A robot's battery goes in from below, through its floor. Two swivelling catches hold it at first; then this part closes the opening and carries the pack.

Datum in mm: the middle of the opening, x right, y forward.

- Opening 208 × 251 in the floor plate, whose underside is 50 above the ground.
- Threads in the plate: four M5 at (±92, ±135.5).
- Catches: 3 thick, 14 wide, under the plate, each on a screw at (62, −135.5) or (−62, 135.5). They reach 33 inward from the screw, and stay in place with this part fitted.
- Battery: 8.2 kg, on a 5 mm foam mat, 202 × 246, that is glued on this part.
- Above the battery: a fixed strap, with a socket that the pack's plug enters as it rises, and a foam pad, 64 × 30 and 22 thick, which the fitted pack squeezes by 30 %.
- The robot crosses 5 mm sills, so little may hang below the floor.
- It is removed for each battery change.
- 300 a year.

Ground clearance asks for a flat part, so this is a plain plate with no folds. At 3.04 it is as thick as the catches and lies level with them, 47 above the ground.

It is laser cut from 5052 aluminium and powder coated. The pack's 80 N over the 271 between the screw rows bends it by about 0.6 mm. The strap's pad, if its foam presses with some 10 kPa at that squeeze, adds 20 N and 0.15 mm. The mat takes this up.

The plate is 216 × 287, so it overlaps the opening by 4 at the sides and 18 at the ends, where the four 5.5 holes are. Two notches, 16 wide, run in from the front and rear edges round the catches, with 1 mm to spare. The plate can thus be offered up while the catches still hold the pack. The mat on it has to pass them too, and can't yet: it is a whole rectangle, and the catches reach 20.5 in over its front and rear edges. The mat's designer is therefore asked for a cut-out over each notch, 16 wide and 22 deep from the edge, with its middle at x = 62 in the rear and x = −62 in front. The model below holds only the plate, not the mat. Once it is pushed up and screwed on, the mat holds the pack about 5 mm above the catches.

CAD program (FreeCAD, mm):

```python
"""Battery pan. Closes the bay from below, and lifts the battery off its catches into socket and strap"""

import FreeCAD as App
import Part
from FreeCAD import Vector

SHEET = 3.04
CLEAR = {3: 3.4, 4: 4.5, 5: 5.5, 6: 6.6, 8: 9}
SIDES = (-1, 1)
PAN = (216, 287)
PAN_BOLTS = (184, 271)
CATCH, CATCH_X = (14, 40), 62


def grid(w, h, u=0, v=0):
    return [(u + a * w / 2, v + b * h / 2) for a in SIDES for b in SIDES]


def slot(width, length, t, x, y):
    """An upright slot along Y with round ends, centred on x, y."""
    r = width / 2
    h = length / 2 - r
    a, b = Vector(x + r, y - h, 0), Vector(x + r, y + h, 0)
    c, d = Vector(x - r, y + h, 0), Vector(x - r, y - h, 0)
    outline = Part.Wire([
        Part.LineSegment(a, b).toShape(),
        Part.Arc(b, Vector(x, y + h + r, 0), c).toShape(),
        Part.LineSegment(c, d).toShape(),
        Part.Arc(d, Vector(x, y - h - r, 0), a).toShape(),
    ])
    return Part.Face(outline).extrude(Vector(0, 0, t))


CATCH_SCREWS = [(s * CATCH_X, -s * PAN_BOLTS[1] / 2) for s in SIDES]


def drilled_plate(size, t, spots, d, r=3):
    plate = Part.makeBox(size[0], size[1], t, Vector(-size[0] / 2, -size[1] / 2, 0))
    corners = [e for e in plate.Edges if e.BoundBox.ZLength > t / 2]
    plate = plate.makeFillet(r, corners)
    return plate.cut([Part.makeCylinder(d / 2, t, Vector(x, y, 0)) for x, y in spots])


pan = drilled_plate(PAN, SHEET, grid(*PAN_BOLTS), CLEAR[5], 12)
pan = pan.cut([slot(CATCH[0] + 2, 2 * CATCH[1] - CATCH[0] + 2, SHEET, x, y) for x, y in CATCH_SCREWS])

result = pan.removeSplitter()
Part.show(result)
```
